- Closes the belt room in one side of a robot's forearm against dust, spatter and knocks. Datum: the bend axis at x = 0, z = 0; heights are from the milled rim.
- Rim: from x = −367 to 57, ending in a 57 mm radius round the datum; 10.5 mm wide.
- M4 threads (x, z): −324, 100.5; −214, 96; −118, 76.5; −32, 59; 43.5, −27.5; −60.5, −35; −154, −6; −250, 18.5; −332, −6.5.
- Inside: pulleys up to 38 mm across at x = 0, z = 0 and at x = −242, z = 58. Their shafts stand up to 13 mm above the rim.
- Height outside: 30 mm at most.
- It comes off for each belt change.
- 600 a year.

The shafts stand up to 13 mm proud, so a flat sheet won't do and the cover needs a dome. I give it 14 mm inside and a 4 mm roof, 18 mm in all. Plastic would suffer from spatter. A356 in sand stands the knocks, and the pattern is cheap for 600 a year.

The sides lean in as they rise, which gives the sand its draft and leaves no sharp edge to catch. The nose falls back most, by 34 mm at the top.

The threads lie only 5.5 mm from the edge, so each screw stands in a 12 mm scallop that opens through the side. A driver and a milling cutter both get in easily. Eight seats are 12 mm above the rim. At the nose there is less metal, so that seat is cut down to 4 mm and takes a shorter screw. The rim is faced flat and bedded in liquid gasket. With nothing to push the cover off that gasket at a belt change, it would take a blade in the joint, which would score both faces. So the nose has an M4 jack thread right through at x = 50, z = −3, where its screw bears on the forearm's rim, with a 6 mm flat 7 mm above the rim. One of the long cover screws then pushes it off.

CAD program (CadQuery, mm):

```python
"""Far cover, in the forearm's frame: the bend axis is at x = 640, z = 0, the rim lies on y = -92, and the dome rises toward -Y."""

import math
import cadquery as cq

FOREARM_LENGTH = 640
CLEAR = {3: 3.4, 4: 4.5, 5: 5.5, 6: 6.6, 8: 9, 10: 11, 16: 18}


def side(height):
    """The XZ workplane at a height over the rim; it extrudes toward -Y."""
    return cq.Workplane("XZ").workplane(offset=CHEEK_Y + height)


def outline(plane, circles, grow=0):
    """The wire round circles (x, y, r), taken anticlockwise; a negative r is a hollow corner."""
    runs = []
    for (x0, y0, r0), (x1, y1, r1) in zip(circles, circles[1:] + circles[:1]):
        turn = math.atan2(y1 - y0, x1 - x0) - math.acos((r0 - r1) / math.hypot(x1 - x0, y1 - y0))
        ux, uy = math.cos(turn), math.sin(turn)
        runs.append((
            (x0 + ux * (r0 + grow), y0 + uy * (r0 + grow)),
            (x1 + ux * (r1 + grow), y1 + uy * (r1 + grow)),
        ))
    path = plane.moveTo(*runs[0][0])
    for (_, b), (c, _) in zip(runs, runs[1:] + runs[:1]):
        path = path.lineTo(*b).tangentArcPoint(c, relative=False)
    return path.close().val()


def arc(x, y, way, r):
    """The circle of an outline that passes (x, y), where it faces that way."""
    return x - r * math.cos(math.radians(way)), y - r * math.sin(math.radians(way)), r


CHEEK_R = 57
CHEEK_Y = 92
CHEEK_SHAPE = [(FOREARM_LENGTH, 0, CHEEK_R), arc(385, 106, 90, 200), (308, 84, 22), (290, 68, 17), (293, 16, 20), (313, 4, 17), arc(390, 13, 270, -100)]
COVER_HOLES = [(316, 100.5), (426, 96), (522, 76.5), (608, 59), (579.5, -35), (486, -6), (390, 18.5), (308, -6.5)]
NOSE_HOLES = [(683.5, -27.5)]

COVER_H, COVER_WALL, SCALLOP_D = 18, 4, 12
RIM_SEATS, NOSE_SEATS = (COVER_HOLES, 12), (NOSE_HOLES, 4)
COVER_ROWS = [(0, 0, 0), (6, 0.4, 1), (12, 1.6, 9), (16, 4, 20), (COVER_H, 7, 27)]  # height, inset, and how far the nose falls back
JACK_SEAT, JACK_SPOT_D = ([(690, -3)], 7), 6  # a thread in the nose, over the forearm's rim, to push the cover off its sealant
COVER_ROOM_ROWS = [(-5, 13.2, 0), (6, 13.8, 3), (COVER_H - COVER_WALL, 15.5, 18)]


def cover_loft(rows):
    wires = [
        outline(side(h), [(FOREARM_LENGTH - back, 0.24 * back, CHEEK_R)] + CHEEK_SHAPE[1:], -inset)
        for h, inset, back in rows
    ]
    return cq.Workplane(obj=cq.Solid.makeLoft(wires))


def seats(holes, height, spot_d, d):
    """Spot faces open toward -Y from a height over the rim, with holes from there down through the rim."""
    spots = side(height).pushPoints(holes).circle(spot_d / 2).extrude(COVER_H)
    drills = side(height).pushPoints(holes).circle(d / 2).extrude(-COVER_H)
    return spots.union(drills)


cover = (
    cover_loft(COVER_ROWS)
    .cut(cover_loft(COVER_ROOM_ROWS))
    .cut(seats(*RIM_SEATS, SCALLOP_D, CLEAR[4]))
    .cut(seats(*NOSE_SEATS, SCALLOP_D, CLEAR[4]))
    .cut(seats(*JACK_SEAT, JACK_SPOT_D, 4))
)

result = cover
```
